Mains and data leads plug into the back of a bench shaker, and this part holds their sockets. Datum: middle of its outer face, on the base plate; x sideways, y outward, z up.

- Base plate: M4 threads at x=±48, y=-11.
- Mains inlet, snap-in, cut-out 31.2 x 27.3, centred at x=20, z=22; it needs thin sheet.
- Nine-pin socket from behind, cut-out 19.8 x 11.4, at x=-25, z=22; its jack screws, 2.84 mm, sit 12.5 either side.
- The housing's opening in front is 102 wide and ends at z=40. Close it; no finger may pass.
- Housing wall inside: y=1.2 at the nearest.
- Plugs push with about 50 N.
- 2,000 a year.

An angle from one sheet closes the opening and stands on the base by its own foot. DC01 steel, 1.5 mm thick, suits the inlet's snap barbs and folds easily. Pushing a plug in bends the fold with 50 x 22 = 1,100 N mm, or 27 MPa over the full width, so no ribs are needed.

The upright is 110 wide and 42 high, so it laps the housing's opening by 4 mm at each side and 2 mm at the top. The foot is 18 mm deep, with two 4.5 mm holes for the M4 screws.

Laser cutting makes both cut-outs and the 3.1 mm jack screw holes in the flat, before the single fold. The fold has an inner radius of one thickness, and the inlet's cut-out begins 8 mm up, clear of it. Zinc plating follows.

The model, in OpenSCAD:

```openscad
// Rear plate. Its outer face is y = 0, its foot stands on z = 0.

$fn = 96;

REAR_W = 110;
REAR_H = 42;
REAR_FOOT = 18;
REAR_T = 1.5;
REAR_SCREWS = [[-48, -11], [48, -11]];
PORT_H = 22;
INLET_X = 20;
INLET_CUT = [31.2, 27.3];  // IEC 60320 C14 with fuse drawer, snap-in
SERIAL_X = -25;
SERIAL_CUT = [19.8, 11.4];  // nine-pin D-sub
JACK_SCREWS = [[-12.5, 0], [12.5, 0]];
eps = 0.01;

function arc(c, r, from, to, n = $fn / 4) =
    [for (i = [0 : n]) let (a = from + (to - from) * i / n) c + r * [cos(a), sin(a)]];

// The bent sheet, with y to the right and z up.
module section() {
    bend = [-2 * REAR_T, 2 * REAR_T];
    polygon(concat(
        [[0, REAR_H], [-REAR_T, REAR_H]],
        arc(bend, REAR_T, 0, -90),
        [[-REAR_FOOT, REAR_T], [-REAR_FOOT, 0]],
        arc(bend, 2 * REAR_T, -90, 0)
    ));
}

// Cuts a 2D outline through the upright wall, seen from outside.
module port(x) {
    translate([x, 0, PORT_H])
        rotate([90, 0, 180])
            translate([0, 0, -REAR_T - eps])
                linear_extrude(REAR_T + 2 * eps)
                    children();
}

difference() {
    rotate([90, 0, 90])
        linear_extrude(REAR_W, center = true)
            section();

    for (p = REAR_SCREWS)
        translate([p[0], p[1], -eps])
            cylinder(r = 2.25, h = REAR_T + 2 * eps);

    port(INLET_X) square(INLET_CUT, center = true);

    port(SERIAL_X) {
        square(SERIAL_CUT, center = true);
        for (p = JACK_SCREWS)
            translate(p) circle(1.55);
    }
}
```
